- Connects a sliding rod pin with a crank pin; near dead centre it locks a clamp.
- Datum: the rod pin's axis. The crank pin lies 19 mm away and parallel.
- Rod pin 7.99 mm, to be held fast. Crank pin 8 mm, on which the link turns about 48 degrees under load.
- Both ends work in slots 6.1 mm wide. The floor of the rod's slot is 7.3 mm behind the datum; the crank's hub comes within 9 mm of the crank pin.
- Worst load: 4.2 kN of compression, when the locked arm resists 75 Nm on an 18 mm crank.
- Grease only, in a closed housing.
- 1,000 a year.

One eye slides under high pressure while the whole piece is squeezed. 16MnCr5 gives a hard skin over a tough core: the link is milled, case-hardened 0.5 mm deep to 60 HRC, then ground on both faces and in both eyes.

At 5.9 mm thick it has 0.2 mm of side play in its slots. Eye radii of 6.5 mm leave 2.5 mm of wall around the pins and clear the slot's floor by 0.8 mm. Between the eyes the sides curve in to a waist of 8.6 mm. There, 4.2 kN over 50.6 mm² is 82 MPa.

The rod pin's eye is 7.97 mm, a press fit of 0.02. The crank pin's eye is 8.03 mm and turns. Inside its 0.3 mm chamfers it bears with about 98 MPa, which is why it is hard. The chamfers also guide the pins in from either side.

CAD program (CadQuery, mm):

```python
"""Toggle link."""

from math import acos, cos, sin
import cadquery as cq

LEAD_IN = 0.3                   # chamfer at the mouth of holes
PRESS = 0.02
LINK = 19
PIN_D, PIN_PLAY = 8, 0.03
EYE_R = 6.5
LINK_T, WAIST_R = 5.9, 15
RACE_PLAY = 0.01
ROD_PIN_D = PIN_D - RACE_PLAY


def link_face():
    turn = acos(LINK / 2 / (EYE_R + WAIST_R))
    x, y, waist = EYE_R * cos(turn), EYE_R * sin(turn), (EYE_R + WAIST_R) * sin(turn) - WAIST_R
    return (
        cq.Workplane("XY")
        .moveTo(x, y)
        .threePointArc((-EYE_R, 0), (x, -y))
        .threePointArc((LINK / 2, -waist), (LINK - x, -y))
        .threePointArc((LINK + EYE_R, 0), (LINK - x, y))
        .threePointArc((LINK / 2, waist), (x, y))
        .close()
    )


link = link_face().extrude(LINK_T / 2, both=True)
for x, d in ((0, ROD_PIN_D - PRESS), (LINK, PIN_D + PIN_PLAY)):
    for side in (">Z", "<Z"):
        link = (
            link.faces(side)
            .workplane(origin=(x, 0, 0))
            .cskHole(d, d + 2 * LEAD_IN, 90, depth=LINK_T / 2)
        )

result = link
```
